At the rear of a crawler's track, two plastic wheels run on a fixed 30 mm axle, and this part joins them. The wheels are 20 mm thick with a 48 mm bore, and their inner faces must sit 51 mm each side of the track's middle, where they guide the belt. Each wheel has holes for six M6 screws on a 65 mm circle and, midway between them, six 60 mm openings on a 160 mm circle, which let a grease gun in. Plastic bushes of 36 mm outside diameter, 35 mm long, are pressed in from both ends, and their flanges rest on the end faces 65 mm from the middle. Each flange holds a seal that runs on the axle, its lip outward. Driving forward, the belt can load the pair with 5.3 kN at 54 rpm. Everything works in sand and salt water, so fresh grease must reach both bushes without taking the wheel apart. Make 20 a year.

The wheels' spacing and the bushes' bores must share one axis, so the hub is turned from 6061-T6 bar and anodised.

An 80 mm body, 102 mm long, sets the wheels' inner faces. Pilots of 47.8 mm centre them and run out to the end faces for the bushes' flanges. Round each bush this leaves a wall of 5.9 mm. Each wheel is held by six M6 screws on a 65 mm circle.

Between the bushes the bore is 32 mm, so a sleeve of grease surrounds the axle and feeds both ends. A grease nipple screws into the middle of the body, on a small spot face in line with an opening in each wheel. Pumping there drives old grease outward through the bushes, and takes sand with it.

CAD program (FreeCAD, mm):

```python
"""Idler hub. Full of grease, which a gun drives out past the seals' lips, and the sand with it."""

import math
import FreeCAD as App
import Part
from FreeCAD import Vector

LEAD = 0.5  # lead-in of bores, spigots and shaft ends
THREAD_PITCH = {6: 1}
TAP_DRILL = {6: 5}
WHEEL_SCREWS = 6
IDLER_U = 51
IDLER_HUB_D = 80
IDLER_PILOT = 48
IDLER_PCD = 65
AXLE_D = 30
BUSH_D = 36
BUSH_L = 35
IDLER_HUB_END = 65
NIPPLE_SEAT = IDLER_HUB_D / 2 - 1
NIPPLE_SPOT = 14


def polar(radius, angle):
    return radius * math.cos(math.radians(angle)), radius * math.sin(math.radians(angle))


def bolt_circle(pcd, count):
    return [polar(pcd / 2, 360 * k / count) for k in range(count)]


def half_section(outside, inside, lead=LEAD):
    """The section of a turned piece. Each side reads z, diameter, z, diameter, ..., z; outer corners are chamfered."""
    def steps(row):
        return [Vector(row[k] / 2, 0, row[k + j]) for k in range(1, len(row), 2) for j in (-1, 1)]

    corners = steps(outside) + steps(inside)[::-1]
    points = []
    for before, here, after in zip(corners[-1:] + corners, corners, corners[1:] + corners[:1]):
        come, go = (here - before).normalize(), (after - here).normalize()
        points += [here - come * lead, here + go * lead] if come.cross(go).y < 0 else [here]
    return Part.Face(Part.makePolygon(points + points[:1]))


def blind_hole(d, depth, point, way):
    """A flat-bottomed hole, down from a point on a face that looks the given way."""
    return Part.makeCylinder(d / 2, depth, point, way * -1)


def tapped_hole(size, depth, point, way):
    """A blind thread, drilled two pitches deeper than it is tapped."""
    drilled = depth + 2 * THREAD_PITCH[size]
    core = blind_hole(TAP_DRILL[size], drilled, point, way)
    return core.fuse(blind_hole(size, depth, point, way))


end = IDLER_HUB_END
hub = half_section(
    (-end, IDLER_PILOT - 0.2, -IDLER_U, IDLER_HUB_D, IDLER_U, IDLER_PILOT - 0.2, end),
    (-end, BUSH_D, BUSH_L + 1 - end, AXLE_D + 2, end - BUSH_L - 1, BUSH_D, end),
).revolve(Vector(0, 0, 0), Vector(0, 0, 1), 360)

for x, y in bolt_circle(IDLER_PCD, WHEEL_SCREWS):
    for side in (1, -1):
        hub = hub.cut(tapped_hole(6, 13, Vector(x, y, side * IDLER_U), Vector(0, 0, side)))

nipple, outward = Vector(0, IDLER_HUB_D / 2, 0), Vector(0, 1, 0)
hub = hub.cut(blind_hole(NIPPLE_SPOT, IDLER_HUB_D / 2 - NIPPLE_SEAT, nipple, outward))
hub = hub.cut(blind_hole(TAP_DRILL[6], IDLER_HUB_D / 2, nipple, outward))
hub = hub.cut(blind_hole(6, 10, nipple, outward))

result = hub
Part.show(result)
```
